- Rotor shaft of a 3000 rpm servo motor.
- Datum: output shoulder, z 0, rearward positive.
- Output: 14 k6 x 30 mm, M5 centre thread; 370 N across its middle, 66 N axially, 9.2 Nm.
- Front bearing 17 x 12 mm, z 5 to 17, fixed both ways; abutment at least 21.2 mm.
- Brake hub, bore 22 mm, z 50.7 to 70.7, slid on from the front, adjustable 1.3 mm rearward; 4 Nm through a 6 x 14 mm key centred at z 60.
- Magnets: inside radius 14.5, z 76 to 151, three rows of four, 81.5° wide, each row turned 10°. They must not creep round.
- End rings beside them, 24 mm bore, 4 mm wide, pressed on.
- Rear bearing 12 x 10 mm from z 171.5, inner ring 18.4 mm outside.
- Spacer, then resolver sleeve, bore 9.52 mm, to z 203; M8 x 0.75 nut, 4 mm thick.
- Cover floor z 209.
- 6,000 yearly.

Diameters rise from both ends to the magnet seat, so every ring, bearing and hub slides on from its own end. The shaft is turned from C45 bar, and its fits are ground between centres.

Under the working loads the weakest section is the 13.5 mm grinding relief at the output shoulder. There 370 N x 15 mm gives 23 MPa of bending and 9.2 Nm gives 19 MPa of shear, about 40 MPa combined, which is low for C45.

The front bearing sits between a 21.9 mm shoulder and a circlip groove. The 22 mm brake seat runs on to z 72, so the hub can be moved to set it. A keyway 3.5 mm deep carries the brake's torque.

The 29 mm magnet seat is the shaft itself, which also carries the flux. Twelve 2 mm holes, 6 mm deep, take pins in the gaps between magnets. An 18 mm neck backs the rear bearing. The bearing's journal stops 0.5 mm short of its rear face, so the spacer clamps the ring. The shaft ends at z 208, clear of the cover.

The model, in build123d:

```python
"""Shaft."""

from functools import cache
from math import copysign, cos, radians, sin, tan
from build123d import *

FLANGE_T = 7
LEAD_IN = 0.5
RING_GRIP = 0.04
PITCH = {2.5: 0.45, 3: 0.5, 4: 0.7, 5: 0.8}
DRILL_POINT = 140
HOUSING_L = 177
HOUSING_END = FLANGE_T + HOUSING_L
FLANGE_HUB_END = 21
FRONT_BEARING, FRONT_BEARING_Z = (17, 40, 12, 24.4), 5  # 6203-2RS C3, fixed
REAR_BEARING, REAR_BEARING_Z = (12, 32, 10, 18.4), 171.5  # 6201-2RS C3, floating
FRONT_BEARING_END = FRONT_BEARING_Z + FRONT_BEARING[2]
REAR_BEARING_END = REAR_BEARING_Z + REAR_BEARING[2]
JOURNAL_GRIP = 0.01
BEARING_CLIP = (16.2, 1, 2.3)  # DIN 471, 17
RING_PLAY = 0.1
WAVE_ROOM = 3.5
STACK_END = 151
SLOTS = 12
SLOT_ANGLE = 360 / SLOTS
POLES = 4
MAGNET_ROWS = 3
ROW_PITCH = 25
MAGNET_SKEW = SLOT_ANGLE / MAGNET_ROWS
ROTOR_L = MAGNET_ROWS * ROW_PITCH
ROTOR_Z = STACK_END - ROTOR_L
CORE_D = 29  # turned on the shaft
MAGNET_PIN_D = 2
MAGNET_PIN_IN = 6
BALANCE_T = 4
BALANCE_BORE = 24
BRAKE_L = 25
BRAKE_GAP = 0.2
ARMATURE_T = 4
BRAKE_SPRING_T = 0.5
HUB_BORE = 22
ARMATURE_Z = FLANGE_HUB_END + BRAKE_L
BRAKE_SPRING_Z = ARMATURE_Z + ARMATURE_T
HUB_Z = BRAKE_SPRING_Z + BRAKE_GAP + BRAKE_SPRING_T
KEY_W, KEY_L, KEY_IN, KEY_Z = 6, 14, 3.5, 60  # DIN 6885 A, P9 in shaft and hub
SHIELD_WALL = 2
SPRING_SEAT = REAR_BEARING_END + WAVE_ROOM - HOUSING_END
RESOLVER_SEAT = SPRING_SEAT + SHIELD_WALL
RESOLVER_L = 16
RESOLVER_Z = HOUSING_END + RESOLVER_SEAT
RESOLVER_END = RESOLVER_Z + RESOLVER_L
OUTPUT_D, OUTPUT_L = 14, 30  # DIN 748, 14 k6
CENTRE_THREAD, CENTRE_DEPTH, CENTRE_DRILLED, CENTRE_MOUTH, TAIL_CENTRE = 5, 12.5, 17, 8, 3.5  # DIN 332
ABUTMENT_D, NECK_D, TAIL_D, SMALL_EDGE = 21.9, 18, 9.5, 0.3  # the shoulder's face reaches 21.3, and a 6203 asks for 21.2
NUT_THREAD = 8
NUT_RELIEF_D = 6.8
SHAFT_END = 208
RELIEF_W, RELIEF_DEPTH = 1.5, 0.25  # run-out for the grinding wheel
HUB_SEAT_Z, FRONT_RING_Z, NECK_Z = HUB_Z - 2, ROTOR_Z - BALANCE_T, STACK_END + BALANCE_T
HUB_SEAT_D, RING_SEAT_D = HUB_BORE + JOURNAL_GRIP, BALANCE_BORE + RING_GRIP
SHAFT_STEPS = [
    (OUTPUT_D, -OUTPUT_L, 0),
    (FRONT_BEARING[0] + JOURNAL_GRIP, 0, FRONT_BEARING_END),
    (ABUTMENT_D, FRONT_BEARING_END, HUB_SEAT_Z),
    (HUB_SEAT_D, HUB_SEAT_Z, FRONT_RING_Z),
    (RING_SEAT_D, FRONT_RING_Z, ROTOR_Z),
    (CORE_D, ROTOR_Z, STACK_END),
    (RING_SEAT_D, STACK_END, NECK_Z),
    (NECK_D, NECK_Z, REAR_BEARING_Z),
    (REAR_BEARING[0] + JOURNAL_GRIP, REAR_BEARING_Z, REAR_BEARING_END - 0.5),
    (TAIL_D, REAR_BEARING_END - 0.5, RESOLVER_END - 2),
    (NUT_THREAD, RESOLVER_END - 2, SHAFT_END),
]
SHAFT_FITS = [d for d, _, _ in SHAFT_STEPS if d not in (ABUTMENT_D, CORE_D, NECK_D, NUT_THREAD)]  # ground
SHAFT_GROOVES = [
    (OUTPUT_D - 2 * RELIEF_DEPTH, -RELIEF_W, RELIEF_W),
    (BEARING_CLIP[0], FRONT_BEARING_Z - BEARING_CLIP[1] - RING_PLAY, BEARING_CLIP[1] + RING_PLAY),
    (FRONT_BEARING[0] - 2 * RELIEF_DEPTH, FRONT_BEARING_END - RELIEF_W, RELIEF_W),
    (HUB_BORE - 2 * RELIEF_DEPTH, HUB_SEAT_Z - RELIEF_W, RELIEF_W),
    (HUB_BORE - 2 * RELIEF_DEPTH, FRONT_RING_Z - RELIEF_W, RELIEF_W),
    (BALANCE_BORE - 2 * RELIEF_DEPTH, ROTOR_Z - RELIEF_W, RELIEF_W),
    (BALANCE_BORE - 2 * RELIEF_DEPTH, STACK_END, RELIEF_W),
    (REAR_BEARING[0] - 2 * RELIEF_DEPTH, REAR_BEARING_Z, RELIEF_W),
    (NUT_RELIEF_D, RESOLVER_END - 2, RELIEF_W),
]
HIGH = (Align.CENTER, Align.CENTER, Align.MAX)


def slope(angle):
    return tan(radians(angle))


def polar(r, angle):
    return r * cos(radians(angle)), r * sin(radians(angle))


def outline(points, plane=Plane.XY):
    """A closed sketch through points; a third number rounds that corner."""
    flat = [p[:2] for p in points]
    if sum(a[0] * b[1] - a[1] * b[0] for a, b in zip(flat, flat[1:] + flat[:1])) < 0:
        flat.reverse()
    with BuildSketch(plane) as sketch:
        Polygon(*flat, align=None)
        for x, y, r in (p for p in points if len(p) == 3):
            fillet(sketch.vertices().sort_by_distance((x, y, 0))[0], r)
    return sketch.sketch


def section(points):
    """The half section (radius, z) of a round piece."""
    return outline(points, Plane.XZ)


def ring_section(bore, outside, z0, z1, edge=0.0):
    """The half section of a ring, its four edges chamfered by edge."""
    a, b = bore / 2, outside / 2
    if not edge:
        return section([(a, z0), (b, z0), (b, z1), (a, z1)])
    return section([(a + edge, z0), (b - edge, z0), (b, z0 + edge), (b, z1 - edge), (b - edge, z1), (a + edge, z1), (a, z1 - edge), (a, z0 + edge)])


@cache
def blind_hole(d, depth, drill, drilled):
    """A tapped or reamed hole along -z, with the drilled hole and its point below it."""
    with BuildPart() as hole:
        tip = drilled + drill / 2 / slope(DRILL_POINT / 2)
        revolve(section([(0, 0), (d / 2 + 0.2, 0), (d / 2, -0.2), (d / 2, -depth), (drill / 2, -depth), (drill / 2, -drilled), (0, -tip)]), Axis.Z)
    return hole.part


def shaft_line(steps, stock=0.0):
    """The outline (radius, z) of shaft steps from the free end toward the core, each with its lead-in; stock is left on the fits."""
    points = []
    for d, start, end in steps:
        edge, more = SMALL_EDGE if d in (TAIL_D, ABUTMENT_D, RING_SEAT_D) else LEAD_IN, stock * (d in SHAFT_FITS)
        foot = max(d / 2 - edge, points[-1][0] if points else 0)
        points += [(foot, start)] * (not points or foot > points[-1][0])
        points += [(d / 2 + more, start + copysign(edge + more, end - start)), (d / 2 + more, end)]
    return points


FRONT_STEPS = [step for step in SHAFT_STEPS if step[1] <= ROTOR_Z]
REAR_STEPS = [(d, end, start) for d, start, end in reversed(SHAFT_STEPS) if start >= ROTOR_Z]
MAGNET_SEATS = [(pole * 360 / POLES + (row - 1) * MAGNET_SKEW, ROTOR_Z + (row + 0.5) * ROW_PITCH) for row in range(MAGNET_ROWS) for pole in range(POLES)]
MAGNET_PINS = [(angle + 180 / POLES, z) for angle, z in MAGNET_SEATS]


def outward(r, angle, z):
    """A place at that radius whose z looks away from the axis, and whose x lies along it."""
    return Plane((*polar(r, angle), z), (0, 0, 1), (*polar(1, angle), 0)).location


@cache
def make_shaft():
    with BuildPart() as shaft:
        revolve(section([(0, -OUTPUT_L), *shaft_line(FRONT_STEPS)[:-1], *reversed(shaft_line(REAR_STEPS)[:-1]), (0, SHAFT_END)]), Axis.Z)
        for d, start, width in SHAFT_GROOVES:
            revolve(ring_section(d, d + 2, start, start + width), Axis.Z, mode=Mode.SUBTRACT)
        with Locations(Location((0, 0, -OUTPUT_L), (180, 0, 0))):
            add(blind_hole(CENTRE_THREAD, CENTRE_DEPTH, CENTRE_THREAD - PITCH[CENTRE_THREAD], CENTRE_DRILLED), mode=Mode.SUBTRACT)
            Cone(0, CENTRE_MOUTH / 2, CENTRE_MOUTH / 2 / slope(30), align=HIGH, mode=Mode.SUBTRACT)
        with Locations((0, 0, SHAFT_END)):
            Cone(0, TAIL_CENTRE / 2, TAIL_CENTRE / 2 / slope(30), align=HIGH, mode=Mode.SUBTRACT)
        with BuildSketch(Plane.XZ.offset(KEY_IN - HUB_BORE / 2)):
            with Locations((0, KEY_Z)):
                SlotOverall(KEY_L, KEY_W, rotation=90)
        extrude(amount=-KEY_W, mode=Mode.SUBTRACT)
        with Locations(*[outward(CORE_D / 2, *pin) for pin in MAGNET_PINS]):
            Cylinder(MAGNET_PIN_D / 2, MAGNET_PIN_IN, align=HIGH, mode=Mode.SUBTRACT)
    return shaft.part


result = make_shaft()
```
